- Closes the rear opening of a robot's elbow, and comes off to reach four cable couplings.
- Coordinates lie in the flat joint face, in mm, corners before rounding.
- Edge of the housing's face: (-108,-68), (-108,80), (-66,88), (-52,138), (36,140), (54,0), (45,-92), (-10,-94).
- Edge of the opening: (-98,-58), (-98,68), (-58,76), (-45,125), (28,127), (44,0), (37,-76), (-10,-78).
- M4 threads, 8 deep, at (-103,-42), (-103,55), (-8,132), (40,70), (44,-55).
- Behind the couplings the leads turn back, and bulge about 26 out of the joint face near its middle.
- A 1 mm gasket lies between, 0.85 when tightened.
- Coolant splash and knocks, but no working load.
- The maker has a sand foundry and buys no metal moulds. 400 a year.

The leads need 26 mm of room, so a flat lid won't do. The cover is a dome 37 high, with about 32 free inside at the crown. That leaves a wall of about 5 there, which pours in sand and takes knocks.

A356 from a sand pattern suits 400 a year with no metal mould. The dome narrows steadily from the joint face upward, so the pattern draws without a core. Only the joint face and the holes are machined.

The rim follows both edges of the housing, for a sealing land of about 10 to 16 mm. Tapered bosses, 20 across at the joint, stand round the five screws. Counterbores of 12 bring the heads down to 4 above the joint, so short M4 x 12 screws still hold 7 mm of thread. Where a screw lies close to the edge, its counterbore opens through the flank. The screw at (-8,132) sets their depth: 7 above the joint, the flank passes only about 2.3 from its axis, so a seat there would leave the 4.5 hole almost no wall on that side, and the head, 3.5 in radius, would hang over by about 1. At 4 the flank passes about 4.5 from the axis, which leaves a wall of about 2 and bears the whole head.

The part in FreeCAD (millimetres):

```python
"""Elbow cover."""

import FreeCAD as App
import Part
from FreeCAD import Vector
import math

CLEAR = {2: 2.4, 3: 3.4, 4: 4.5, 5: 5.5, 6: 6.6, 8: 9, 10: 11, 12: 13.5}


def outline(corners, z=0):
    """A closed wire through clockwise corners (x, y, radius), at height z."""
    corners = corners[::-1]
    points = [Vector(x, y, z) for x, y, r in corners]
    bends = []
    for i, (x, y, r) in enumerate(corners):
        p = points[i]
        a = (points[i - 1] - p).normalize()
        b = (points[(i + 1) % len(points)] - p).normalize()
        half = a.getAngle(b) / 2
        middle = (a + b).normalize()
        reach = r / math.tan(half)
        bends.append((p + a * reach, p + middle * (r / math.sin(half) - r), p + b * reach))
    edges = []
    for bend, following in zip(bends, bends[1:] + bends[:1]):
        edges.append(Part.LineSegment(bend[2], following[0]).toShape())
        edges.append(Part.Arc(*following).toShape())
    return Part.Wire(edges)


ELBOW_TAIL = [(-108, -68, 20), (-108, 80, 20), (-66, 88, 10), (-52, 138, 36), (36, 140, 36), (54, 0, 75), (45, -92, 30), (-10, -94, 100)]  # on the seam
DOME = [(0, 1, 1), (13, 0.97, 0.93), (25, 0.88, 0.81), (33, 0.71, 0.65), (37, 0.45, 0.44)]  # height over the seam, share of its width and length
DOME_MIDDLE = (-36, -8)


def dome_sections(corners, height=1.0):
    u, v = DOME_MIDDLE
    return [outline([(u + (x - u) * wide, v + (y - v) * long, r * long) for x, y, r in corners], h * height) for h, wide, long in DOME]


def dome(corners, height=1.0):
    return Part.makeLoft(dome_sections(corners, height), True, False, False, 8)


def upright(shape, x, y, outward):
    """Places a round shape at (x, y), its seam line turned to the outside of the cover."""
    return shape.rotated(Vector(0, 0, 0), Vector(0, 0, 1), outward).translated(Vector(x, y, 0))


ELBOW_ROOM_TAIL = [(-98, -58, 12), (-98, 68, 12), (-58, 76, 16), (-45, 125, 26), (28, 127, 26), (44, 0, 68), (37, -76, 20), (-10, -78, 100)]
SEAM_THREADS = [(-103, -42, 180), (-103, 55, 180), (-8, 132, 90), (40, 70, 0), (44, -55, 0)]  # x, y and the way out


def elbow_cover_hollow():
    hollow = dome(ELBOW_ROOM_TAIL, 0.87)
    for x, y, outward in SEAM_THREADS:  # bosses round the screws
        hollow = hollow.cut(upright(Part.makeCone(10, 11, 30), x, y, outward))
    return hollow


cover = dome(ELBOW_TAIL).cut(elbow_cover_hollow())
for x, y, outward in SEAM_THREADS:  # the heads bear 4 above the seam; higher up, the flank leans in under them
    cover = cover.cut(upright(Part.makeCylinder(12 / 2, 26, Vector(0, 0, 4)), x, y, outward))
    cover = cover.cut(upright(Part.makeCylinder(CLEAR[4] / 2, 30), x, y, outward))

result = cover
Part.show(result)
```
